- Presses both ends of a 5 mm wire rope on to a steel shelf, so that the rope can haul a trolley.
- Datum: the rope's axis, at the middle of the shelf.
- The shelf lies under the rope, 150 mm along it and 20 mm to its free edge. It has eight 6.6 mm holes: ±19 and ±57 mm along, ±9 mm across.
- Each rope end uses half of the length and pulls with up to 1,720 N.
- Fixed hooks pass 27 mm to one side of the rope and 30 mm above it.
- Rope and shelf are often wet.
- The clamp must come off for a new rope.
- Quantity: 150 a year.

Each rope end must hold 1,720 N by friction. It is gripped between two faces, and with a coefficient of 0.1 for wet steel it needs 1,720 / 0.2 = 8,600 N. Four bolts share that, 2,150 N each, which is light work for M6.

The plate bends across the rope between bolts 18 mm apart. One pair of bolts loads a 38 mm strip with 2,150 × 9 = 19,350 N mm. At 6 mm thickness that is 85 MPa; at 3 mm it would be 339 MPa, over the yield point of S235.

The outline follows the shelf, 150 × 40 mm with 6 mm corners, so it stays 7 mm clear of the hooks' side. The face is plain: the rope itself keeps the plates 5 mm apart, so all the bolt force goes into it.

It is laser-cut from S235, tumbled and zinc plated as a loose piece.

The model, in FreeCAD:

```python
"""Rope clamp. x runs along the rope; z = 0 is the face that presses on it, 2.5 mm above the rope's axis."""

import FreeCAD as App
import Part
from FreeCAD import Vector

HEAVY = 6
CLEAR = {4: 4.5, 6: 6.6, 8: 9, 10: 11, 12: 13.5}  # clearance holes
TOW_CLAMP, TOW_HOLES = (150, 40), [Vector(along, across, 0) for along in (-57, -19, 19, 57) for across in (-9, 9)]  # four bolts hold each end of the rope
Z = Vector(0, 0, 1)


def rounded(width, height, radius, thickness):
    """A plate centred on the origin, with its upright edges rounded."""
    plate = Part.makeBox(width, height, thickness, Vector(-width / 2, -height / 2, 0))
    upright = [e for e in plate.Edges if abs(e.CenterOfMass.z - thickness / 2) < 1e-6]
    return plate.makeFillet(radius, upright)


def through(at, way, d, reach=60):
    """A hole through whatever lies within reach of the point."""
    return Part.makeCylinder(d / 2, 2 * reach, at - way * reach, way)


def make_rope_clamp():
    clamp = rounded(*TOW_CLAMP, 6, HEAVY)
    return clamp.cut([through(p, Z, CLEAR[6]) for p in TOW_HOLES])


result = make_rope_clamp()
Part.show(result)
```
